This is the front half of a small camera housing that the user tilts by hand under a drone's nose. Origin on the tilt axis: x along it, y up, z toward the scene, all in mm. The halves meet at z 0.

- Trunnions 3.1 thick lie on the x axis from x ±7.5 outward. Each has an O-ring, 3 bore and 1 section, at x ±9.0, whose friction must hold the camera.
- The bracket's cheeks stand at x ±11, and over each trunnion a narrow pad on the cheek comes in to x ±10.9. The bracket's plate is 12 from the axis.
- The camera module has a holder 7.8 square, centred at (0, −1.9), with its front face at z 5.4, a 7.0 barrel reaching z 8.3 and a domed lens reaching z 9.8. The picture must be level within 1°.
- The rear half brings two 1.7 screws at (±4.2, 5), which enter 3.8 deep.
- With the lens down, a flat lead 6 wide rises 8.5 from the axis, past the housing's lower edge.

It gets knocked in landings. 50,000 a year.

Splitting the housing on the tilt axis lets each half form half of the trunnion sockets, so the camera closes round trunnions that are already in place. The O-ring groove is 4.7 mm across. Over a 3.1 mm trunnion that leaves 0.8 mm for a 1 mm ring, a squeeze of a fifth, which gives the friction.

The cup is 21.4 × 17 mm, 0.3 mm clear of each cheek and 0.2 mm clear of the pad over each trunnion, with 1.1 mm walls in injection-moulded ABS. Two ribs stand 7.9 mm apart beside the 7.8 mm holder. The 0.1 mm of play allows less than 0.9° of roll, and sloped ends guide the module in.

A 10 mm ring stands 2.8 mm proud and guards the barrel, though the domed lens passes it by 0.5 mm. Two bosses joined to the top wall take the screws in 1.35 mm pilots. A notch 1.3 mm deep in the lower edge makes room for the lead when the lens looks down.

The model, in build123d:

```python
"""Camera front."""

import math
from functools import cache
from build123d import *

DRAFT = 1.0
PIN_DRAFT = 0.6
PILOT_D = 1.35
BOSS_D = 3.8
PILOT_DEPTH = 4.6
SIDES = (1, -1)
CAM_W, CAM_H, CAM_HALF, CAM_WALL, CAM_NOTCH = 21.4, 17, 6.5, 1.1, (5.6, 1.3)
LENS_Y, RING_D, RING_H, BARREL_D = -1.9, 10, 2.8, 7
MODULE_W, MODULE_PLAY, MODULE_RIB_H = 7.8, 0.1, 2                           # the module's square holder, and the ribs that keep its image level
STUB_BORE = 3.35
STUB_END = 7.5
GLAND_X = 9.0
GLAND_W = 1.3
GLAND_D = 4.7
CAMERA_SCREWS = [(s * 4.2, 5) for s in SIDES]


def tan(angle):
    return math.tan(math.radians(angle))


def flip(corners, sx=1, sy=1):
    return [(sx * x, sy * y, *r) for x, y, *r in corners]


def whole(half):
    """A plan from its +x half."""
    return half + [c for c in flip(half, -1)[::-1] if c[0]]


def rect(x0, x1, y0, y1, r=0):
    return [(x0, y0, r), (x1, y0, r), (x1, y1, r), (x0, y1, r)]


def outline(corners, z=0.0, grow=0.0):
    """A sketch at height z through corners (x, y) or (x, y, radius), offset outward by grow."""
    ring = [Vector(c[0], c[1], z) for c in corners]
    hand = math.copysign(1, sum(a.X * b.Y - a.Y * b.X for a, b in zip(ring, ring[1:] + ring[:1])))
    bends = []
    for k, corner in enumerate(corners):
        come, go = (ring[k] - ring[k - 1]).normalized(), (ring[(k + 1) % len(ring)] - ring[k]).normalized()
        turn = math.atan2(come.cross(go).Z, come.dot(go))
        out = Vector((come + go).Y, -(come + go).X).normalized() * hand
        tip, convex = ring[k] + out * (grow / math.cos(turn / 2)), math.copysign(1, turn * hand)
        r = max(corner[2] + convex * grow, 0.2) if len(corner) > 2 and corner[2] else 0
        back = r * abs(math.tan(turn / 2))
        bends.append((tip - come * back, tip - out * (convex * r * (1 / math.cos(turn / 2) - 1)), tip + go * back, r))
    edges = []
    for (start, middle, end, r), following in zip(bends, bends[1:] + bends[:1]):
        if r:
            edges.append(Edge.make_three_point_arc(start, middle, end))
        if (following[0] - end).length > 1e-5:
            edges.append(Edge.make_line(end, following[0]))
    return Face(Wire(edges))


def pad(corners, z0, z1, taper=DRAFT, grow=0.0, mode=Mode.ADD, plane=Plane.XY):
    """A drafted extrusion: the plan holds at z0 and narrows toward z1."""
    way = math.copysign(1, z1 - z0)
    with BuildPart(mode=Mode.PRIVATE) as feature:
        extrude(outline(corners, z0, grow), abs(z1 - z0), (0, 0, way))
        if taper:
            draft(feature.faces().sort_by(Axis.Z)[1:-1], Plane((0, 0, z0), z_dir=(0, 0, way)), taper)
    return add(Part([feature.part.solid().transform_shape(plane.reverse_transform)]), mode=mode)


def pocket(corners, z0, z1, taper=DRAFT, grow=0.0, plane=Plane.XY):
    return pad(corners, z0, z1, taper, grow, Mode.SUBTRACT, plane)


def boss(places, d, z0, z1, taper=PIN_DRAFT, mode=Mode.ADD):
    """Round drafted bosses: d holds at z0 and narrows toward z1."""
    h, tip = abs(z1 - z0), d / 2 - abs(z1 - z0) * tan(taper)
    with Locations(*[(x, y, (z0 + z1) / 2) for x, y in places]):
        if not taper:
            return Cylinder(d / 2, h, mode=mode)
        return Cone(*((d / 2, tip) if z1 > z0 else (tip, d / 2)), h, mode=mode)


def bore(places, d, z0, z1, taper=0.0):
    return boss(places, d, z0, z1, taper, Mode.SUBTRACT)


def rod(d, x0, x1, y=0.0, z=0.0, mode=Mode.ADD):
    """A cylinder along x."""
    with Locations(((x0 + x1) / 2, y, z)):
        return Cylinder(d / 2, abs(x1 - x0), rotation=(0, 90, 0), mode=mode)


CAM_PLAN = whole([(CAM_NOTCH[0] - 0.8, CAM_NOTCH[1] - CAM_H / 2), (CAM_NOTCH[0], -CAM_H / 2), (CAM_W / 2, -CAM_H / 2, 1.6), (CAM_W / 2, CAM_H / 2, 1.6)])


def camera_cup(way):
    """Half of the housing, with half of each trunnion socket and its O-ring groove."""
    pad(CAM_PLAN, 0, way * (CAM_HALF - 0.4))
    pad(CAM_PLAN, way * (CAM_HALF - 0.4), way * CAM_HALF, 45, -(CAM_HALF - 0.4) * tan(DRAFT))
    pocket(CAM_PLAN, 0, way * (CAM_HALF - CAM_WALL), DRAFT, -CAM_WALL)
    for s in SIDES:
        pad(flip(rect(STUB_END - 0.1, CAM_W / 2 - 0.5, -3.4, 3.4), s), 0, way * (CAM_HALF - 0.8), -DRAFT)
        rod(STUB_BORE, s * (STUB_END - 1), s * CAM_W, mode=Mode.SUBTRACT)
        rod(GLAND_D, s * (GLAND_X - GLAND_W / 2), s * (GLAND_X + GLAND_W / 2), mode=Mode.SUBTRACT)


@cache
def make_camera_front():
    seat, flank = CAM_HALF - CAM_WALL, (MODULE_W + MODULE_PLAY) / 2
    with BuildPart() as shell:
        camera_cup(1)
        for s in SIDES:   # a rib with a lead-in on each flank of the module
            rib = flip(rect(flank, flank + CAM_WALL, CAM_NOTCH[1] + (CAM_WALL - CAM_H) / 2, LENS_Y + MODULE_W / 2), s)
            pad(rib, seat, seat - MODULE_RIB_H, PIN_DRAFT)
            pad(rib, seat - MODULE_RIB_H, seat - MODULE_RIB_H - 0.5, 30, -MODULE_RIB_H * tan(PIN_DRAFT))
        boss([(0, LENS_Y)], RING_D, CAM_HALF - 0.5, CAM_HALF + RING_H, 4)
        bore([(0, LENS_Y)], BARREL_D + 0.15, CAM_HALF + RING_H, CAM_HALF - CAM_WALL, -PIN_DRAFT)
        boss(CAMERA_SCREWS, BOSS_D, 0, CAM_HALF - 0.8, -PIN_DRAFT)
        for x, y in CAMERA_SCREWS:
            pad(rect(x - 1.5, x + 1.5, y, CAM_H / 2 - 0.6), 0, CAM_HALF - 0.8, -PIN_DRAFT)
        bore(CAMERA_SCREWS, PILOT_D, 0, PILOT_DEPTH)
    return shell.part


result = make_camera_front()
```
